The case holds a drone's camera and a small laser dry, IP67 in salt water, and turns on the pitch axis. 3,000 a year.

Datum: on that axis, x across, y up, z forward.

- Camera at (2.6, 1.5): board 14 × 19, lens head 14 across, glass window 17.5 × 1 at about z 16. Laser at (2.6, −11.5): 4.4 across, 12 long, window 6 × 1.
- Drive, at x −14.5: a tongue 15.9 tall, 4.7 thick and 5 long, with M2 threads facing forward at x −11.8, y ±5.3, and a lead through its middle with a 2.8 plug. A greased silicone sleeve, 3.4 across, reaches 1.5 beyond the tongue's end and seals the lead in a 3.2 hole in the case.
- Pivot, on the other side: a 3 mm pin on the axis, bonded in. The fork's face is at x 20.5.
- A 1.5 mm stop pin stands out of that side, 8.6 above the axis and 0.4 behind it, so that it meets the fork's 13 mm wide arm when the camera looks 30° up.
- Rear cover: on M2 screws at x −11.2 and 16.2, y ±12.5, over a 1 mm sponge gasket.
- Behind the axis, stay within a radius of 21.

Window seats, tongue slot and pivot bore must line up with one another, so I mill the case from solid 6061 and anodise it. A casting would need all those faces machined anyway.

The body is 34 × 32 mm, plus a 1.6 mm rise on top, and 12.8 deep. It ends 1 mm short of the fork. The room inside is 20.4 wide. That leaves about 7 mm of metal at each side, enough for the 5.2 mm deep tongue slot on the left and the pivot and stop pins on the right. The pivot's bore runs through to the room, so the pin's adhesive must seal it too. Top, bottom and front are about 2 mm.

A barrel 20.5 mm across reaches 12 mm forward for the lens, blended into a smaller one for the laser. Each ends in a seat 1.2 mm deep, so the 1 mm glass lies below the edge, safe from scratches, with room for adhesive.

Four bosses, 0.7 mm high, surround the rear screws. The cover bears on them, so the gasket is squeezed by 30 per cent however hard the screws are turned.

The model, in CadQuery:

```python
"""Camera case. Origin on the pitch axis, z forward."""

import math
import cadquery as cq

BOX_SEAL_SQUEEZED = 0.7
SPACER_D = 3.8
CASE_THREAD = 4.6
CABLE_HOLE = 3.2
YOKE_W = 13
PIVOT_PIN_HOLE = 3.05
TONGUE_SIZE = (4.8, 16, 5.2)
CAMERA_X = (-14.5, 19.5)
CAMERA_H = 32
CAMERA_FRONT = -4.5
CAMERA_BACK = 8.3
CAMERA_WALL = 2
LENS_AT, BARREL_D, BARREL_L, LENS_BORE, WINDOW_D, WINDOW_SEAT = (2.6, 1.5), 20.5, 12, 15, 17.6, 1.2
LASER_AT, LASER_D, LASER_BORE, LASER_WINDOW_D = (2.6, -11.5), 8.8, 4.5, 6.2
CAMERA_SCREWS = [(-11.8, -5.3), (-11.8, 5.3)]
BACK_SCREWS = [(x, z) for x in (-11.2, 16.2) for z in (-12.5, 12.5)]
PITCH_RANGE = (-30, 110)
STOP_D = 1.5
STOP_SEAT = 4
PITCH_STOP_R = 8.6


def tan(angle):
    return math.tan(math.radians(angle))


def polar(r, angle):
    return cq.Vector(r * math.cos(math.radians(angle)), r * math.sin(math.radians(angle)))


PITCHES = {2: 0.4, 2.5: 0.45, 3: 0.5}


def off_bar(r):
    """The angle from the middle of the fork's arm, YOKE_W wide, at which a stop pin on this radius meets the arm's edge."""
    return math.degrees(math.asin((YOKE_W + STOP_D) / 2 / r))


PITCH_STOP_ANGLE = off_bar(PITCH_STOP_R) - PITCH_RANGE[0]
PITCH_STOP = polar(PITCH_STOP_R, PITCH_STOP_ANGLE)  # (rearward, upward) from the pitch axis


def camera_body():
    """The case's outline, seen from the front, about the pitch axis, extruded to its depth."""
    body = (
        cq.Workplane("XY", origin=(sum(CAMERA_X) / 2, 0, -CAMERA_BACK))
        .rect(CAMERA_X[1] - CAMERA_X[0], CAMERA_H)
        .extrude(CASE_DEEP)
        .edges("|Z")
        .fillet(3)
    )
    base, height = 22, 3.2
    top = base - 2 * height / tan(50)
    hump = (
        cq.Workplane("XY", origin=(LENS_AT[0], CAMERA_H / 2, -CAMERA_BACK))
        .polyline([(-base / 2, -height / 2), (base / 2, -height / 2), (top / 2, height / 2), (-top / 2, height / 2)])
        .close()
        .extrude(CASE_DEEP)
    )
    return (
        body.union(hump)
        .edges("|Z")
        .filter(lambda e: abs(e.Center().y - CAMERA_H / 2) < 0.01 and abs(e.Center().x - LENS_AT[0]) < 11)
        .fillet(3.2)
    )


def camera_room():
    return (
        cq.Workplane("XY", origin=(LENS_AT[0], 0, -CAMERA_BACK))
        .rect(20.4, CAMERA_H - 3.6)
        .extrude(CASE_DEEP - CAMERA_WALL)
        .edges("|Z")
        .fillet(2.2)
    )


def barrel():
    lens = cq.Workplane("XY", origin=(*LENS_AT, front)).circle(BARREL_D / 2).extrude(BARREL_L)
    laser = cq.Workplane("XY", origin=(*LASER_AT, front)).circle(LASER_D / 2).extrude(BARREL_L)
    return (
        lens.union(laser)
        .edges("|Z")
        .filter(lambda e: LASER_AT[1] + 1 < e.Center().y < LENS_AT[1] - 1)
        .fillet(2.2)
    )


CASE_DEEP, CASE_REAR = CAMERA_BACK - CAMERA_FRONT, CAMERA_BACK + BOX_SEAL_SQUEEZED

front, mouth = -CAMERA_FRONT, BARREL_L - CAMERA_FRONT
case = camera_body().union(barrel()).cut(camera_room())

# Lens and laser bores, with their window seats
for at, bore, seat in ((LENS_AT, LENS_BORE, WINDOW_D), (LASER_AT, LASER_BORE, LASER_WINDOW_D)):
    case = (
        case.copyWorkplane(cq.Workplane("XY", origin=(0, 0, mouth)))
        .pushPoints([at])
        .cboreHole(bore, seat, WINDOW_SEAT, BARREL_L + 3)
    )

# Tongue slot and cable hole on one side, pivot pin and pitch stop on the other
left = cq.Workplane("YZ", origin=(CAMERA_X[0], 0, 0))
right = cq.Workplane("YZ", origin=(CAMERA_X[1], 0, 0))
case = (
    case.cut(left.slot2D(TONGUE_SIZE[1], TONGUE_SIZE[0]).extrude(TONGUE_SIZE[2]))
    .cut(left.circle(CABLE_HOLE / 2).extrude(10))
    .cut(right.circle(PIVOT_PIN_HOLE / 2).extrude(-10))
    .cut(right.pushPoints([(PITCH_STOP.y, -PITCH_STOP.x)]).circle(STOP_D / 2).extrude(-STOP_SEAT))
)

# Seats of ISO 10642 M2 heads
case = (
    case.copyWorkplane(cq.Workplane("XY", origin=(0, 0, front)))
    .pushPoints(CAMERA_SCREWS)
    .cskHole(2.2, 2 * (1.12 * 2 + 0.05), 90, front + 3)
)

# Spacers at the back, with blind M2 threads and the drilled holes under them
back = cq.Workplane("XY", origin=(0, 0, -CASE_REAR)).pushPoints(BACK_SCREWS)
case = (
    case.union(back.circle(SPACER_D / 2).extrude(BOX_SEAL_SQUEEZED))
    .cut(back.circle(2 / 2).extrude(CASE_THREAD))
    .cut(back.circle((2 - PITCHES[2]) / 2).extrude(CASE_THREAD + 1.5 * PITCHES[2] + 0.05))
)

result = case
```
